Fingers must be kept out of a belt drive on the outside of a robot's side plate. Measured from the lower shaft's axis on the plate's face, y up, the belt runs round a pulley at (0, 0) with its back at radius 49 mm, an idler of radius 25 whose centre lies within 3 mm of (48, 111), and a flanged pulley of radius 34 at (0, 220). The pulleys and their screws stand up to 39 mm off the plate, and the idler's screw head 40.3 mm. Open bolt recesses round the lower shaft reach radius 57. M4 threads 10 mm deep wait at (±57.5, −12.5), (61, 220) and (−58.5, 220). The plate ends in R80 round the lower shaft and is 210 mm wide higher up. The hall is dry, the cover comes off for belt changes, and 100 are made a year.

At 100 a year a mould doesn't pay, so this is a PA12 shell printed from powder, with 3 mm walls.

Its outline is a string round three circles: R63 at each shaft and R35 at (61, 108), where it bulges for the idler. That covers the bolt recesses and stays inside the plate's R80 end. It is 45 mm high, 42 mm inside, which leaves 1.7 mm over the idler's screw head.

The screws sit in U-shaped notches 10 mm wide, open to the edge, on ledges 12.5 mm high. An M4 × 20 then reaches 7.5 mm into the plate, and a straight key gets at it from the front. Sideways, the tightest place is beside the lower two notches, where the wall passes the belt's back with about 1.9 mm to spare. The outer rim is rounded to R8.

CAD program (CadQuery, mm):

```python
"""Belt cover."""

import math
import cadquery as cq

CLEARANCE = {3: 3.4, 4: 4.5, 5: 5.5, 6: 6.6, 8: 9, 10: 11, 12: 13.5}
COVER_SCALLOP = 10
SCALLOP_LIP = 1.5
COVER_WALL = 3
SHOULDER_MOTOR_AT = (0, 220)
BELT_COVER, BELT_COVER_HIGH, BELT_COVER_EDGE, BELT_COVER_LEDGE = [(0, 0, 63), (61, 108, 35), (*SHOULDER_MOTOR_AT, 63)], 45, 8, 12.5
BELT_COVER_SCREWS = [(-57.5, -12.5), (57.5, -12.5), (61, 220), (-58.5, 220)]


def tangents(circles):
    """For circles (x, y, r) listed anticlockwise, the straight from each to the next."""
    straights = []
    for (x0, y0, r0), (x1, y1, r1) in zip(circles, [*circles[1:], circles[0]]):
        a = math.atan2(y1 - y0, x1 - x0) - math.acos((r0 - r1) / math.hypot(x1 - x0, y1 - y0))
        straights.append(((x0 + r0 * math.cos(a), y0 + r0 * math.sin(a)), (x1 + r1 * math.cos(a), y1 + r1 * math.sin(a)), a))
    return straights


def outline(circles, z, grow=0.0):
    """The outline of a string round the circles, on the plane z."""
    circles = [(x, y, r + grow) for x, y, r in circles]
    straights = tangents(circles)
    sketch = cq.Workplane("XY", origin=(0, 0, z)).moveTo(*straights[0][0])
    for (x, y, r), before, after in zip([*circles[1:], circles[0]], straights, [*straights[1:], straights[0]]):
        middle = before[2] + (after[2] - before[2]) % math.tau / 2
        sketch = sketch.lineTo(*before[1]).threePointArc((x + r * math.cos(middle), y + r * math.sin(middle)), after[0])
    return sketch.close()


def scallops(z0, z1, grow=0):
    """A U round each screw of the cover, open toward the nearest edge of its plan."""
    # the first screw is nearest to the round end, the others to one straight each
    outward = [math.atan2(screws[0][1], screws[0][0]), *(a for _, _, a in tangents(BELT_COVER))]
    width = COVER_SCALLOP + 2 * grow
    slots = cq.Workplane("XY")
    for (x, y), angle in zip(screws, outward):
        slots = slots.union(
            cq.Workplane("XY", origin=(x, y, z0))
            .transformed(rotate=(0, 0, math.degrees(angle)))
            .center(COVER_SCALLOP, 0)
            .slot2D(2 * COVER_SCALLOP + width, width)
            .extrude(z1 - z0)
        )
    return slots


high = BELT_COVER_HIGH
edge = BELT_COVER_EDGE
screws = BELT_COVER_SCREWS
ledge = BELT_COVER_LEDGE

room = (
    outline(BELT_COVER, -1, -COVER_WALL)
    .extrude(high - COVER_WALL + 1)
    .faces(">Z").edges().fillet(edge - COVER_WALL + 0.5)
    .cut(scallops(-1, high, COVER_WALL))
)

dome = outline(BELT_COVER, 0).extrude(high).faces(">Z").edges().fillet(edge)
recesses = scallops(ledge, high + 1)
skins = [cq.Compound.makeCompound(body.shells().vals()) for body in (dome, recesses)]


def on_lip(e):
    """Whether an edge is where the wall of a scallop breaks out of the cover, above the ledge."""
    middle = e.positionAt(0.5)
    point = cq.Vertex.makeVertex(*middle.toTuple())
    return middle.z > ledge + 1 and all(skin.distance(point) < 0.005 for skin in skins)


cover = dome.cut(recesses).edges().filter(on_lip).fillet(SCALLOP_LIP)
cover = cover.cut(room)
holes = cq.Workplane("XY").pushPoints(screws).circle(CLEARANCE[4] / 2).extrude(ledge + 0.2)

result = cover.cut(holes)
```
